This door is the outer skin of a delivery robot's upper front, and it slides 290 mm straight down to open. Origin on the floor under the robot's middle, y rearward, z up.

Outside it continues the body: 420 wide, front at y -245, corners of 70 mm radius centred at x ±140, y -175. Side panels begin at y -175. Shut, it covers z 566 up to the top cover, whose edge is at z 940 out to x ±184 and steps down to 916 beyond x ±205. Open, it stands over a strip at z 274.

Behind it another door slides, 16 mm further in all round. Steel flanges at y -185 take 2.9 mm screws at x ±202.3, z 667.5, 762.5 and 857.5.

Goods may lean on its inside, out to x ±163, while it moves. Someone may pull at it with 400 N while one side is locked. It is painted and always on view. 1,000 a year.

A large curved skin with bosses behind it, painted and often handled: injection moulding in PC-ABS, 3 mm thick, which takes knocks.

The mould opens along y. The door ends at y -177, 2 mm before the corner's arc would run parallel to the pull. Even the last edge has about 1.6 degrees of draft, and the wrapped sides need no slides.

The skin needs stiffening in the 16 mm before the next door. Lips at top and bottom are 13 mm deep across the front and leave 3 mm. Three level ribs between them are 11 mm deep. Goods could catch on those, so nine upright skids, as deep as the lips, cover them out to x ±162. If the last skids stood at x ±126, narrow goods beside them would still catch. Ribs and lips end flat behind, at y -234 and -232, and run out into the corners. If they followed the corner inward, at x ±163 they would stand 2 and 4 mm proud of the skids and catch the edge of a wide box.

Six bosses end on the flanges at y -185. If one side takes all of 400 N, each screw carries 133 N of it. A pull at the door's middle, 202 mm away, also twists the door on these three. If they hold that alone, the top and bottom ones, 190 mm apart, take 426 N more sideways, 446 N in all, which a test should confirm. Where the bosses join the skin they are solid, 7 mm wide and with it nearly 8 mm thick, against 3 mm beside them. That will leave sink marks on the outside, so these six places must be filled and sanded flat before painting. The top edge follows the cover's step with a gap of 1.5 mm at the sides, which the draft widens to 2.2 mm across the front, and shut or open the door touches nothing.

CAD program (CadQuery, mm):

```python
"""Upper door."""

import cadquery as cq

WIDTH, DEPTH, HEIGHT, CORNER_R = 420, 490, 1000, 70
SIDE_X = WIDTH / 2
FRONT_Y = -DEPTH / 2
WALL = 3
THIN_WALL = 2.5
RIB = 1.8
DRAFT = 0.6
SIDES = (1, -1)
BOSS_D, PILOT_D = 7, 2.3  # for 2.9 thread-forming screws
SKIRT_Z = 38
BODY_SEAM_Z = 916
CAP_RIM_Z = 940
SCALLOP_X0, SCALLOP_X1 = 184, 205
DOOR_EDGE_Y = -177
UPPER_DOOR_Z0 = 566
UPPER_DOOR_Z1 = 938
UPPER_LIP = 13
SKID_X = (-162, -126, -84, -42, 0, 42, 84, 126, 162)  # goods reach x 163
RAIL_L = 600
RAIL_PITCH = 25
RAIL_Z = 292.5
RAIL_HOLES = [RAIL_Z + RAIL_PITCH / 2 + k * RAIL_PITCH for k in range(RAIL_L // RAIL_PITCH)]
BRACKET_H = 223
STOP_D = 12
STOP_Z = {"lower": (RAIL_HOLES[0], RAIL_HOLES[20]), "upper": (RAIL_HOLES[2], RAIL_HOLES[23])}
BRACKET_Z = {"lower": STOP_Z["lower"][0] + (STOP_D + BRACKET_H) / 2, "upper": STOP_Z["upper"][1] - (STOP_D + BRACKET_H) / 2}
DOOR_BOSS_X, DOOR_BOSS_Y, DOOR_BOSS_Z = {"lower": 179, "upper": 202.3}, {"lower": -186, "upper": -185}, (-95, 0, 95)


def plan(inset=0):
    """The body seen from above, set in all round, at full height."""
    return (
        cq.Workplane("XY", origin=(0, 0, SKIRT_Z))
        .rect(WIDTH - 2 * inset, DEPTH - 2 * inset)
        .extrude(HEIGHT)
        .edges("|Z")
        .fillet(CORNER_R - inset)
    )


def scallop(top, low):
    """The line between cap and upper door, closed downward."""
    drop = CAP_RIM_Z - BODY_SEAM_Z
    half = [(SCALLOP_X0, top), (SCALLOP_X1, top - drop), (SIDE_X + 20, top - drop), (SIDE_X + 20, low)]
    points = [*half, *[(-x, z) for x, z in half[::-1]]]
    wire = cq.Wire.makePolygon([cq.Vector(x, DOOR_EDGE_Y, z) for x, z in points], close=True)
    face = cq.Face.makeFromWires(wire)
    face = face.fillet2D(14, [v for v in face.Vertices() if abs(abs(v.X) - SCALLOP_X0) < 0.1])
    return face.fillet2D(5, [v for v in face.Vertices() if abs(abs(v.X) - SCALLOP_X1) < 0.1])


def door_body(inset, edge, lip, lips, ribs):
    """A wrapped panel whose lips and ribs end flat behind and run out into the corners. Upright skids as deep as the lips keep goods off these ledges."""
    ribbing = (
        cq.Workplane("ZX", origin=(0, FRONT_Y + inset, sum(lips) / 2))
        .pushPoints([(0, x) for x in SKID_X])
        .rect(lips[1] - lips[0], RIB)
        .extrude(lip, taper=DRAFT)
    )
    for z, t, depth in [*[(z, 2 * THIN_WALL, lip) for z in lips], *[(z, RIB, lip - 2) for z in ribs]]:
        ribbing = ribbing.union(
            cq.Workplane("ZX", origin=(0, FRONT_Y + inset, z))
            .rect(t, 2 * (SCALLOP_X0 - inset - 8))
            .extrude(depth, taper=DRAFT)
        )
    door_edge = cq.Workplane("XZ", origin=(0, DOOR_EDGE_Y, 0)).add(edge).extrude(70, taper=DRAFT)
    return (
        plan(inset)
        .cut(plan(inset + WALL))
        .union(ribbing)
        .intersect(plan(inset))
        .intersect(door_edge)
    )


def door_screws(door):
    return [(s * DOOR_BOSS_X[door], BRACKET_Z[door] + z) for s in SIDES for z in DOOR_BOSS_Z]


def make_upper_door():
    bosses = (
        cq.Workplane("ZX", origin=(0, -212, 0))
        .pushPoints([(z, x * 1.015) for x, z in door_screws("upper")])
        .slot2D(13.4, BOSS_D, 90)
        .extrude(DOOR_BOSS_Y["upper"] + 212, taper=DRAFT)
        .intersect(plan(1))
    )
    pilots = (
        cq.Workplane("XZ", origin=(0, DOOR_BOSS_Y["upper"], 0))
        .pushPoints(door_screws("upper"))
        .circle(PILOT_D / 2)
        .extrude(11)
    )
    edge = scallop(UPPER_DOOR_Z1 + 0.5, UPPER_DOOR_Z0)
    return (
        door_body(0, edge, UPPER_LIP, (UPPER_DOOR_Z0 + 1, UPPER_DOOR_Z1 - 0.5), (660, 752, 844))
        .union(bosses)
        .cut(pilots)
    )


result = make_upper_door()
```
